Each pole of a vacuum breaker has a support at its lower end, live at 4.76 kV, that joins the drive's pivot, the interrupter's guide and the terminal to one insulator. Three poles, 600 breakers: 1,800 a year, used indoors.

Datum: midway between the insulator's bolts, on its end face; y back, z up, mm.

- Insulator: two M12, z ±25.
- Everything else fastens to two upright faces, 102 apart inside:
  - pivot pin Ø12 across both, y 35, z -110
  - drive guides inside, M6 at y 82, z -122 and -96
  - centring plate inside, M6 at y 41 and 89, z 29
  - terminal block inside and tie struts outside, M10 at y 162, z 13 and -35
- A separate 8 mm cross plate, welded in at z 0, stiffens the faces against sideways fault forces.
- The closed contacts push the pivot down with 4.4 kN and back with 2.7 kN.

Two parallel faces and a back face make a U, so it is one piece of 5 mm S355, laser cut and bent with 6 mm inside radii. That puts every interface on one blank and leaves no weld between insulator and pivot.

The back is 78 mm high and takes the two insulator bolts. From it each leg runs rearward to the terminal block and struts, and a limb 75 mm wide drops to the pivot.

The pivot's load is √(4.4² + 2.7²) = 5.2 kN. Each leg takes half: 2,600 / (12 × 5) = 43 MPa in its hole, which S355 bears without a bush. The two pivot holes are reamed after bending, because a fold is not accurate enough to line up holes cut in the flat. The screw holes have normal clearance, Ø6.6 and Ø11, so guides and block can be set before they are tightened. The finish is zinc plating.

The model, in CadQuery:

```python
"""Lower bracket, placed as in the breaker: the brief's datum is at (0, 365, 424) here, with y back and z up as there."""

import cadquery as cq

SIDES = (-1, 1)
CLEAR = {3: 3.4, 4: 4.5, 5: 5.5, 6: 6.6, 8: 9, 10: 11, 12: 13.5, 16: 17.5}  # clearance holes, ISO 273 medium
WALL_Y = 191
WALL_T = 4
WALL_BACK = WALL_Y + WALL_T
POLE_Y = 430
BEAM_BACK = WALL_BACK + 35
INSULATOR_L = 135
INSULATOR_Z = (812, 424)
INSERT_OFF = 25
BRACKET_Y, BRACKET_X, BRACKET_T, BRACKET_R, BRACKET_HALF = BEAM_BACK + INSULATOR_L, 56, 5, 6, 39
ARM_Z = (770, 460)
BAR_T = 6
BAR_GAP = 12
BAR_OUT = BAR_GAP / 2 + BAR_T
BLOCK_Y = (508, 545)
TERMINAL_LOW = 378
STRUT_LOW_SCREWS = [(527, 437), (527, 389)]
BOTTLE_TOP = ARM_Z[0] - BAR_OUT
BOTTLE_L = 368
GAP, WIPE = 10, 3
PAD_H = 14
CAP_H = 16
CERAMIC_H = 70
CHAMBER_H = 110
BOTTLE_MID = BOTTLE_TOP - PAD_H - CAP_H - CERAMIC_H - CHAMBER_H / 2
BOTTLE_LOW = BOTTLE_MID - CHAMBER_H / 2 - CERAMIC_H - CAP_H
STEM_LOW = BOTTLE_TOP - BOTTLE_L
CENTRING_LOW = BOTTLE_LOW - 15
CENTRING_T = 12
CENTRING_SCREWS = [(POLE_Y + s * 24, CENTRING_LOW + CENTRING_T / 2) for s in SIDES]
CONTACT_SPRING_L = 60
SEAT_T = 10
TRUNNION_H = 25
TRUNNION_Z = STEM_LOW - SEAT_T - CONTACT_SPRING_L - TRUNNION_H / 2
CRANK_SHORT = 30
CRANK_PIVOT = (POLE_Y - CRANK_SHORT, TRUNNION_Z + (GAP + WIPE) / 2)
SLIDE_SCREWS = [(POLE_Y + 17, 302), (POLE_Y + 17, 328)]
PIN_D = 12


def channel(half_width, front, r, z):
    """A block from front to the back of the bracket, with its front upright edges rounded."""
    depth = BLOCK_Y[1] - front
    return (
        cq.Workplane("XY", origin=(0, front + depth / 2, z))
        .box(2 * half_width, depth, 300)
        .edges("|Z and <Y")
        .fillet(r)
    )


def pole_bracket(z, leg, bores):
    """A U on the insulator at height z, whose legs have that outline and those holes."""
    bracket = channel(BRACKET_X, BRACKET_Y, BRACKET_R + BRACKET_T, z).cut(
        channel(BRACKET_X - BRACKET_T, BRACKET_Y + BRACKET_T, BRACKET_R, z)
    )

    corners = [(BRACKET_Y - 1, z - BRACKET_HALF), *[p[:2] for p in leg], (BRACKET_Y - 1, z + BRACKET_HALF)]
    side = (
        cq.Workplane("YZ", origin=(-BRACKET_X - 1, 0, 0))
        .polyline(corners)
        .close()
        .extrude(2 * (BRACKET_X + 1))
    )
    for y, height, *radius in leg:
        if radius:
            side = side.edges("|X").edges(cq.selectors.NearestToPointSelector((0, y, height))).fillet(radius[0])
    bracket = bracket.intersect(side)

    for points, d in bores:
        bracket = bracket.cut(
            cq.Workplane("YZ", origin=(-BRACKET_X - 1, 0, 0))
            .pushPoints(points)
            .circle(d / 2)
            .extrude(2 * (BRACKET_X + 1))
        )

    inserts = (
        cq.Workplane("XZ", origin=(0, BRACKET_Y, z))
        .pushPoints([(0, s * INSERT_OFF) for s in SIDES])
        .circle(CLEAR[12] / 2)
        .extrude(-BRACKET_T)
    )
    return bracket.cut(inserts)


def make_lower_bracket():
    z, back = INSULATOR_Z[1], BLOCK_Y[1] - 1
    leg = [(383, z - BRACKET_HALF, 4), (383, 290, 8), (458, 290, 8), (458, 356, 10), (back, TERMINAL_LOW - 2, 4), (back, 450, 4), (480, z + BRACKET_HALF)]
    return pole_bracket(z, leg, [(STRUT_LOW_SCREWS, CLEAR[10]), (CENTRING_SCREWS + SLIDE_SCREWS, CLEAR[6]), ([CRANK_PIVOT], PIN_D)])


result = make_lower_bracket()
```
